Design a double-acting piston for a gripper cylinder with a 44.975 mm bore. Heights are from the cylinder floor with the piston down.

It rests on the floor and rises 8 mm, until it meets a fixed ring, 38 mm inside diameter, at height 31.5. Air for lifting enters through the wall between heights 0.5 and 5.5.

A rod, 13.96 mm across, stands on the axis with its lower end at 10.5 and an M6 thread in that end. A spring 33 mm across presses down at height 17. Seals and guide are catalogue parts: O-rings 39 × 3 for the bore and 14 × 1.5 for the rod's end, and a split guide ring 1.5 mm thick and 4 mm wide.

Air and spring together pull the rod down with 1,181 N. Side load is estimated at 180 N. Output is 300 a year.

The stop ring and stroke fix the height: 31.5 − 8 = 23.5 mm. All features are round, so the piston is turned from 6061 and anodised.

It stands on a boss 22 mm across and 5 mm high, which leaves a free space for the incoming air. The body is 44.5 mm across, so the guide ring carries the side load and the metal stays off the bore. The main seal's groove has a 39.7 mm root, which squeezes the 3 mm cord by 12%, low enough for sliding.

The spring sits in a 34 mm pocket. Below it, a 14 mm socket locates the rod over 6.5 mm and holds the small ring. An M6 screw enters from underneath, its head recessed below the boss's face. The 4 mm web under the rod passes the pull to that head: 1,181 / (π × 10 × 4) = 9 N/mm² in shear.

CAD program (build123d, mm):

```python
"""Piston."""

from build123d import *

EDGE = 0.6  # chamfer of outer edges
CLEARANCE = {4: 4.5, 5: 5.5, 6: 6.6}
SPIGOT_H = 10
STROKE = 8
CYL_H = 47.5
BORE = 45
FLOOR = 6
PISTON_GROOVE = (39.7, 4)
END_GROOVE = (16.4, 2)
BAND_GROOVE = (41.9, 4.15)
PISTON_D, PISTON_H = BORE - 0.5, CYL_H - SPIGOT_H - STROKE - FLOOR
BOSS_D, BOSS_H, PISTON_GROOVE_Z, BAND_Z = 22, 5, 7.5, 16
PISTON_CBORE_D, PISTON_CBORE, SOCKET_Z, END_GROOVE_Z, POCKET_D, POCKET_Z = 11, 6.5, 10.5, 13.5, 34, 17
ROD_D = 14

with BuildPart() as piston:
    with BuildSketch(Plane.XZ) as section:
        Rectangle(BOSS_D / 2, BOSS_H, align=Align.MIN)
        with Locations((0, BOSS_H)):
            Rectangle(PISTON_D / 2, PISTON_H - BOSS_H, align=Align.MIN)
        chamfer(section.vertices().group_by(Axis.X)[-1], EDGE)
        for (root, width), z in ((PISTON_GROOVE, PISTON_GROOVE_Z), (BAND_GROOVE, BAND_Z)):
            with Locations((root / 2, z)):
                Rectangle(BORE, width, align=Align.MIN, mode=Mode.SUBTRACT)
        with Locations((0, END_GROOVE_Z)):
            Rectangle(END_GROOVE[0] / 2, END_GROOVE[1], align=Align.MIN, mode=Mode.SUBTRACT)
    revolve()
    with Locations((0, 0, PISTON_H)):
        Hole(POCKET_D / 2, PISTON_H - POCKET_Z)
        Hole(ROD_D / 2, PISTON_H - SOCKET_Z)
    with Locations(Rot(X=180)):
        CounterBoreHole(CLEARANCE[6] / 2, PISTON_CBORE_D / 2, PISTON_CBORE)

result = piston.part
```
